In a piezo valve, a tube 15 mm in diameter moves up and down by 0.05 mm. The sleeve keeps it upright and clamps the stack of parts that seals the valve. Heights are from the top face of the valve block.

- The stack ends in a disc 18.9 mm in diameter, its top at 1.2 mm. Crushing the seal under it takes 7 kN, at most 9.3 kN.
- The sleeve must not turn while it is tightened.
- Block threads: four M3 at x = ±9.3, y = ±8.3 mm from the tube's axis. The screws are class 12.9, tightened crosswise to 1.8 N m. Screw heads are 5.5 mm in diameter.
- The tube is plain from 3.9 to 60.8 mm and runs in 15 × 1 mm O-rings. Below that a window is cut through it.
- Room: 12.7 mm each way in x, 11.8 mm in y.
- Dry air, 5 to 50 °C. 4,000 a year.

Four screws through a flange pull the sleeve straight down, where a threaded sleeve would turn on the stack. At about 3 kN each they give 12 kN against the 9.3 kN worst case.

It is turned from 303, with the flange milled to 24.4 × 22.4 mm and 6 mm thick. Its corners are turned to 31 mm, which just covers the screw heads. The barrel is 19 mm in diameter and passes the heads with 0.2 mm to spare.

A recess 1 mm deep and 19 mm wide centres the sleeve on the disc. The flange then stays 0.2 mm above the block, so the screw force goes into the stack.

The bore of 15.2 mm clears the tube by 0.1 mm all round. Three grooves of 16.7 mm squeeze the O-rings by 0.15 mm. The outer two are 20 mm apart, which holds the tube against tilting.

The model, in build123d:

```python
"""Guide sleeve. Four screws draw it straight down onto the stack. The flange's underside is z = 0, 0.2 mm above the block."""

from build123d import *

M3_CLEAR = 3.2
POCKET_D = 19
VALVE_BOLTS = [(9.3 * sx, 8.3 * sy) for sy in (1, -1) for sx in (-sy, sy)]
SLEEVE_L, SLEEVE_D, SLEEVE_BORE, SLEEVE_RECESS = 28, 19, 15.2, 1
SLEEVE_FLANGE, SLEEVE_FLANGE_T, SLEEVE_CORNERS = (24.4, 22.4), 6, 31
GROOVE_D = 16.7
GROOVE_W = 1.3
GROOVES = (4.5, 14.5, 24.5)
BREAK = 0.2
UP = (Align.CENTER, Align.CENTER, Align.MIN)


def rod(d, start, end, mode=Mode.ADD):
    with Locations((0, 0, start)):
        Cylinder(d / 2, end - start, align=UP, mode=mode)


def bore(d, start, end):
    rod(d, start, end, Mode.SUBTRACT)


def rims(builder, *places):
    """The round edges at each (diameter, height)."""
    return [edge for edge in builder.edges().filter_by(GeomType.CIRCLE) for d, z in places
            if abs(edge.radius - d / 2) < 0.001 and abs(edge.arc_center.Z - z) < 0.001]


with BuildPart() as sleeve:
    with BuildSketch():
        Rectangle(*SLEEVE_FLANGE)
        Circle(SLEEVE_CORNERS / 2, mode=Mode.INTERSECT)
        with Locations(*VALVE_BOLTS):
            Circle(M3_CLEAR / 2, mode=Mode.SUBTRACT)
    extrude(amount=SLEEVE_FLANGE_T)
    rod(SLEEVE_D, SLEEVE_FLANGE_T, SLEEVE_L)
    bore(SLEEVE_BORE, 0, SLEEVE_L)
    bore(POCKET_D, 0, SLEEVE_RECESS)
    chamfer(rims(sleeve, (SLEEVE_D, SLEEVE_L)), BREAK)
    for z in GROOVES:
        bore(GROOVE_D, z - GROOVE_W / 2, z + GROOVE_W / 2)

result = sleeve.part
```
